- A fixed axle for two gears that turn at different speeds in a servo.
- Both ends sit in brass bushes, bored 2.50 mm and closed by about 0.02 mm when pressed in. It must push in by hand and not turn.
- From the bottom of the lower seat, z 0: the bushes' inner faces are at z 1.9 and 13.9, and the upper seat ends at z 15.8.
- Gears: bore 2.52 mm from z 1.9 to 4.8, and bore 2.50 mm from z 4.8 to 13.7.
- The upper gear pushes sideways with up to 810 N at stall, spread over its length.
- Up to 4,090 rpm, greased. One per servo, 1,500 a year.

With 810 N spread over 8.9 mm, the lower bush face takes 314 N and the peak moment is about 314 x 4.6 = 1,450 N mm. A 2.48 mm pin has a section modulus of 1.5 mm³, so it sees roughly 970 MPa. Soft steel would bend, and the gears would score it.

I use 100Cr6, cut from drawn rod, faced, hardened through and ground centreless. At 2.48 mm it is a push fit in the closed bushes and leaves a running gap in the gears. Grinding comes last, so each batch can be matched to its bores.

The length is 15.6 mm, 0.2 mm less than the seats allow, so the pin never holds the case open. Both ends have a 0.2 mm chamfer to enter the bushes.

The model, in FreeCAD:

```python
"""Middle pin."""

import FreeCAD as App
import Part
from FreeCAD import Vector

CAP_H = 2
MIDDLE_H = 20.7
SMALL_EDGE = 0.2
FACE_1, FACE_2, FACE_3, FACE_4 = 1, 1.5, 3.3, 5.3
GEAR_GAP, THRUST_PROUD = 0.2, 0.1
END_PLAY, SHIM_T = 0.05, 0.15  # each shaft's shim is chosen from 0.05 to 0.3 to leave this play
STUB_3_LENGTH = FACE_3 + THRUST_PROUD
MIDDLE_BUSH_BORE, MIDDLE_BUSH_SHANK = 2.5, 1.5
FLANGE_T = 0.3
SEAT_SPARE = 0.1
PIN_PLAY = 0.02
WELL_DEEP = 1.9
Z_MIDDLE = CAP_H
Z_TOP = Z_MIDDLE + MIDDLE_H
Z_DECK = Z_TOP - WELL_DEEP
Z_WHEEL_1 = Z_DECK + FLANGE_T
Z_WHEEL_2 = Z_WHEEL_1 + FACE_1 + GEAR_GAP
Z_OUTPUT = Z_WHEEL_2 + FACE_2 + GEAR_GAP
Z_WHEEL_3 = Z_OUTPUT + FACE_4 + GEAR_GAP
Z_SHIMS = Z_WHEEL_3 + STUB_3_LENGTH
Z_THRUST = Z_SHIMS + SHIM_T + END_PLAY
Z_CEILING = Z_THRUST + FLANGE_T
Z_PIN = Z_DECK - MIDDLE_BUSH_SHANK - SEAT_SPARE
PIN_D = MIDDLE_BUSH_BORE - PIN_PLAY
MIDDLE_PIN_L = Z_CEILING + MIDDLE_BUSH_SHANK - SEAT_SPARE - Z_PIN

pin = Part.makeCylinder(PIN_D / 2, MIDDLE_PIN_L)
pin = pin.makeChamfer(SMALL_EDGE, [e for e in pin.Edges if isinstance(e.Curve, Part.Circle)])

result = pin
Part.show(result)
```
